Thirty brackets a year each hold a 0.35 kg stepper, 52 mm long, with its shaft level and 18.5 mm above a base plate. The motor's face has a 22 x 2 mm pilot, four M3 threads on a 26 mm square and a 5 mm shaft. On the bracket's other side an encoder is fixed by two M2 x 5 screws, 8 mm above and below the shaft, through a 1.2 mm floor. The encoder is 10.3 mm high and must end within 17 mm of the motor's face, where a crank begins. In the base, on a line 3.15 mm in front of the motor's face, are two M3 threads 53 mm apart and, between them, two 3 mm dowels 15 mm apart and 4 mm proud. The crank's link presses down with up to 6.2 N, 35.5 mm in front of the motor's face, and the motor's torque reaches 0.4 N m. The motor runs warm.

The encoder leaves at most 17 - 10.3 = 6.7 mm for the plate, so I make it 6.3 mm thick. It is milled from aluminium 6061-T6, which also leads the motor's heat into the base.

The link tips the bracket forward with up to 6.2 x 32 = 200 N mm, and the motor's weight tips it back with about 3.4 x 29 = 100 N mm. A 6.3 mm sole is narrow for that, so it widens to 11 mm at each end, where the M3 screws pass through ears 9.5 mm high.

Heads on the encoder's side would be in its way. The motor screws therefore sit in 3.8 mm deep counterbores, 0.8 mm below the face. The motor's pilot lies in a 22 mm recess, 2.3 mm deep, and behind it 4 mm of plate remains for the encoder's M2 threads.

One dowel enters a round hole and the other a slot 0.6 mm longer than it is wide. The first locates the bracket and the second only stops it turning, so the spacing needn't be exact.

CAD program (build123d, mm):

```python
"""Motor bracket. One dowel locates it in a hole, the other clocks it in a slot.

The origin is on the shaft's axis in the motor's face; y is up and z points to the encoder.
"""

import math
from build123d import *

AXIS_RISE = 18.5  # top of the base to a motor's axis
M2 = 2
M3 = 3
M6 = 6
CLEAR = {M2: 2.2, M3: 3.4, M6: 6.6}
LEAD_IN = 0.3
DRILL_POINT = 140
DOWEL_SPAN = 15
DOWEL_PROUD = 4
DOWEL_SLIP = 3.03
MOTOR_HOLES = 26
BRACKET_T, BRACKET_W, BRACKET_TOP, BRACKET_CHAMFER = 6.3, 38, 19, 1
EAR_W, EAR_H, EAR_SPAN, EAR_ROOT, EAR_FILLET = 11, 9.5, 53, 20.3, 2.6
PILOT_BORE, PILOT_DEPTH, SHAFT_HOLE = 22, 2.3, 8  # NEMA 14 pilot
SINK_D, SINK_DEPTH = 6, 3.8
DOWEL_DEPTH, DOWEL_SLOT = 5.2, 0.6
ENC_HOLES = 16
UP = (Align.CENTER, Align.CENTER, Align.MIN)
DOWN = (Align.CENTER, Align.CENTER, Align.MAX)


def nearest(sketch, *points):
    return [sketch.vertices().sort_by_distance((*p, 0))[0] for p in points]


def point_length(d):
    return d / 2 / math.tan(math.radians(DRILL_POINT / 2))


def blind_hole(d, depth, lead_in=LEAD_IN):
    """A drilled hole from z = 0 down, with its chamfer and the drill's point."""
    with BuildPart() as hole:
        with BuildSketch(Plane.XZ):
            Polygon((0, 0), (0, -depth - point_length(d)), (d / 2, -depth), (d / 2, -lead_in), (d / 2 + lead_in, 0), align=None)
        revolve(axis=Axis.Z)
    return hole.part


def countersink(d):
    """The lead-in of a hole whose mouth is at z = 0."""
    with BuildPart() as cone:
        Cone(d / 2, d / 2 + LEAD_IN, LEAD_IN, align=DOWN)
    return cone.part


def bracket_outline():
    with BuildSketch() as sketch:
        with Locations((0, -AXIS_RISE)):
            Rectangle(BRACKET_W, AXIS_RISE + BRACKET_TOP, align=(Align.CENTER, Align.MIN))
            Rectangle(EAR_SPAN + EAR_W + 1, EAR_H, align=(Align.CENTER, Align.MIN))
        chamfer(sketch.vertices().group_by(Axis.Y)[-1], BRACKET_CHAMFER)
        fillet(nearest(sketch, (BRACKET_W / 2, EAR_H - AXIS_RISE), (-BRACKET_W / 2, EAR_H - AXIS_RISE)), EAR_FILLET)
    return sketch.sketch


def ear_outline():
    """The bracket from below: the plate, and an ear that widens at 45 degrees at each end."""
    swell = (EAR_W - BRACKET_T) / 2
    side = [(EAR_ROOT, BRACKET_T / 2), (EAR_ROOT + swell, EAR_W / 2), (EAR_SPAN / 2, EAR_W / 2)]
    half = [(-x, y) for x, y in side[::-1]] + side
    with BuildSketch() as sketch:
        Polygon(*[(x, -y) for x, y in half], *half[::-1], align=None)
        with GridLocations(EAR_SPAN, 0, 2, 1):
            Circle(EAR_W / 2)
        fillet(nearest(sketch, *[(i * EAR_ROOT, j * BRACKET_T / 2) for i in (-1, 1) for j in (-1, 1)]), EAR_FILLET)
    return sketch.sketch


def dowel_slot():
    with BuildSketch() as sketch:
        with Locations((DOWEL_SPAN / 2, 0)):
            SlotCenterToCenter(DOWEL_SLOT, DOWEL_SLIP)
    return sketch.sketch


sole = Plane((0, -AXIS_RISE, BRACKET_T / 2), x_dir=(1, 0, 0), z_dir=(0, -1, 0))
with BuildPart() as bracket:
    extrude(bracket_outline(), 2 * EAR_W, both=True)
    extrude(sole * ear_outline(), -2 * BRACKET_W, mode=Mode.INTERSECT)
    Hole(SHAFT_HOLE / 2)
    Cylinder(PILOT_BORE / 2, PILOT_DEPTH, align=UP, mode=Mode.SUBTRACT)
    add(countersink(PILOT_BORE), rotation=(180, 0, 0), mode=Mode.SUBTRACT)
    with Locations((0, 0, BRACKET_T)):
        with GridLocations(MOTOR_HOLES, MOTOR_HOLES, 2, 2):
            CounterBoreHole(CLEAR[M3] / 2, SINK_D / 2, SINK_DEPTH)
            add(countersink(SINK_D), mode=Mode.SUBTRACT)
        with GridLocations(0, ENC_HOLES, 1, 2):
            Hole(M2 / 2)
    with Locations(sole):
        with GridLocations(EAR_SPAN, 0, 2, 1):
            Hole(CLEAR[M3] / 2, EAR_H)
        with Locations((-DOWEL_SPAN / 2, 0)):
            add(blind_hole(DOWEL_SLIP, DOWEL_DEPTH), mode=Mode.SUBTRACT)
    extrude(sole * dowel_slot(), -DOWEL_PROUD - 0.5, mode=Mode.SUBTRACT)

result = bracket.part
```
